Nine thousand times a year, a plastic lid is closed over the electronics in a robot joint. The seam under it must keep out dust and splashes to IP54.

The housing is a round barrel, 116 mm outside with a 3.2 mm wall, cut off by a plane that slants 17°. The datum is the point where the barrel's axis meets this plane.

- Seen along the barrel, the housing's rim runs from radius 54.8 mm or less out to 58 mm. The lid's rim covers radius 55 to 59.2.
- The lid comes to rest on three posts, which leaves 1.39 mm between the rims, measured square to them.
- The lid is thin and held by three M3 screws only, so it must not be pushed up between them.
- It is opened for service, and has to seal again.

The posts fix the gap, so the gasket must fill 1.39 mm with little force. Solid rubber would bow a thin lid between three screws. Closed-cell foam gives way easily and does not soak up water. A 2 mm sheet is squeezed by 0.61 mm, or 31%, which leaves some spring for uneven rims.

The slanted cut makes the rim an ellipse. A round ring would leave the land at the high and low ends, so I stretch the outline by 1 / cos 17°. The outside is 122.3 × 117 mm.

Seen along the barrel, the band runs from radius 55.3 to 58.5, 3.2 mm wide. Its inner edge lies at least 0.5 mm inside the housing's land and its outer edge 0.7 mm inside the lid's rim, so it can be laid half a millimetre off centre and still seal.

It is flat and of one thickness, so a steel rule die cuts it from sheet.

The part in build123d (millimetres):

```python
"""Large lid gasket."""

import math
from functools import cache
from build123d import *

STOCK = 0.5
SEAM = 0.15
LONG_POST = 15
SHORT_POST = 12
BOARD_T, PLATE_T, STAR_T = 1.6, 1.21, 1.52
FRICTION_T = 0.91
WAVE_H = 0.9
MOTOR_RING = (2, 3, 2, 3)
READER_T = 2.5
MOTOR_READ_GAP = 0.5
SEAL_SHOULDER = 2
TUBE_LIP = 1
PIN_HEAD_T = 2
PIN_STROKE = 3
GASKET_T = 2
GASKET_W = 3.2


class Module:
    """One size of joint. Its origin is where the port's axis (+x) meets the joint's (z); the lid is at +z, the output at -z."""

    def __init__(m, **sizes):
        vars(m).update(sizes)
        m.flange_t = m.pilot + m.collar
        m.face = m.end + m.gap + m.flange_t  # seating face of the output flange
        m.seat = m.offset - m.face  # floor of the port's recess
        m.rim = m.pilot - SEAM
        m.ring_z = -m.end  # flush, so that a spanner 4 thick has the whole gap
        m.spline_z = m.ring_z - m.spline_t
        m.gear_z = m.ring_z + m.roller_t + m.hat_t  # the gear's seat in the housing
        m.front_z = m.gear_z + m.plate_t  # top of the bearing plate
        m.floor_z = m.front_z + m.wall - STOCK
        m.stack_z = m.front_z + 1 + m.winding
        m.stack_top = m.stack_z + m.stack
        m.lead_z = m.stack_top + m.winding / 2
        m.roof_z = m.stack_top + m.winding + 1.5
        m.can_r = m.stator_d / 2 + m.wall
        m.shaft_d, m.bearing_d, m.bearing_w = m.bearing
        m.cam_d, m.hub_d = m.shaft_d - 1, m.shaft_d + 2.5
        m.bearing_z = (m.front_z - 0.5 - m.bearing_w, m.roof_z - 1)
        m.hub_z = m.bearing_z[1] + m.bearing_w + WAVE_H + 1.5
        m.board_z = m.boss_z + LONG_POST
        m.shaft_top = m.board_z - READER_T - MOTOR_READ_GAP
        m.disc_z = m.shaft_top - MOTOR_RING[0]  # motor encoder ring; its hub stands on the circlip
        m.clip_z = m.disc_z - MOTOR_RING[1] - m.clip[1]
        m.pinch_z = m.clip_z - m.pinch_n * m.pinch[2] - m.pinch[3] / 4  # nested disc springs, pressed by three quarters of their dish
        m.star_z = m.pinch_z - FRICTION_T - STAR_T
        m.brake_z = m.star_z - FRICTION_T  # the shaft's shoulder
        m.catch_z = m.star_z - PIN_STROKE  # the brake pin's seat
        m.seal_z = m.bearing_z[0] - SEAL_SHOULDER - m.seal[1]
        m.solenoid_z = m.star_z + PIN_HEAD_T
        m.plate_z = m.board_z + BOARD_T + m.mid_post
        m.post_top = m.plate_z + PLATE_T + SHORT_POST
        m.tube_top = round(m.plate_z) + 2
        m.tube_l = m.face - TUBE_LIP + m.tube_top
        m.read_r = m.encoder_d / 2 - 2.5
        m.slide_r, m.slide_w = m.ring_d / 2 + m.screw + 0.2, m.gap - 0.4  # the slide ring lies round the coupling screws' washers
        m.tube_bore = m.tube_d - 2 * m.tube_wall
        m.preload = (m.bearing_d - 4.5, m.bearing_d - 0.3, 0.4, WAVE_H)  # the rear bearing's wave washer


LARGE = Module(
    name="Large", r=58, offset=135.85, end=61, gap=5, collar=2.5, blend=7, mouth_z=57, slant=17,
    crown=68.5, dome=5, lid_r=55.5, lid_round=6, post_r=49, panel=None,
    wall=3.2, pilot=6, pilot_d=111, ring_d=100, screw=4, coupling_l=16, keyhole_d=8.8, align=3, align_l=8,
    size=25, gear_d=110, gear_pcd=102, gear_n=12, gear_l=30, roller_t=22, race_d=89, hat_t=3.5, teeth_d=63.5,
    spline_d=85, spline_t=8, spline_pcd=77, spline_pairs=6, spline_l=20,
    stator_d=85, gap_d=63, rotor_bore=51, stack=23, winding=5.5, lead_y=14, lead_d=8,
    plate_d=92, plate_t=3.5, cord=1, bearing=(25, 37, 7), bearing_name=6805, seal=(33, 4),
    shaft_bore=18, tube_d=16, tube_wall=1.5, brake_d=22, clip=(21, 1.2, 2.8, 4.2), encoder_d=40,
    pinch=(22.4, 34.6, 0.5, 0.7), pinch_n=4, friction_d=36, shaft_ring=(24.2, 1.2, 1.75), bore_ring=(38, 1.5, 2.3),
    press=0.03, boss_z=14.5, pin_r=46.5, star_w=17, mid_post=LONG_POST, board_r=53, board_flat=46.5, disc_r=30,
    motor_amps=9, feed_amps=4, lead_gauge=18, leads=(60, 32, 26),  # cut lengths for motor, solenoid and encoder
    sockets={  # x, y and turn on the drive board
        "tube power": (0, -38, 0), "tube bus": (-33, -17, 90), "port power": (35, -19, 90), "port bus": (33, -1, 90),
        "motor": (36, 13, 90), "brake": (-11, 42, 0), "encoder": (-19, -33, -30),
    },
)


def mouth_oval(m, r, mode=Mode.ADD):
    Ellipse(r / math.cos(math.radians(m.slant)), r, mode=mode)


@cache
def make_lid_gasket(m):
    with BuildPart() as gasket:
        with BuildSketch():
            mouth_oval(m, m.r + 0.5)
            mouth_oval(m, m.r + 0.5 - GASKET_W, Mode.SUBTRACT)
        extrude(amount=GASKET_T)
    return gasket.part


result = make_lid_gasket(LARGE)
```
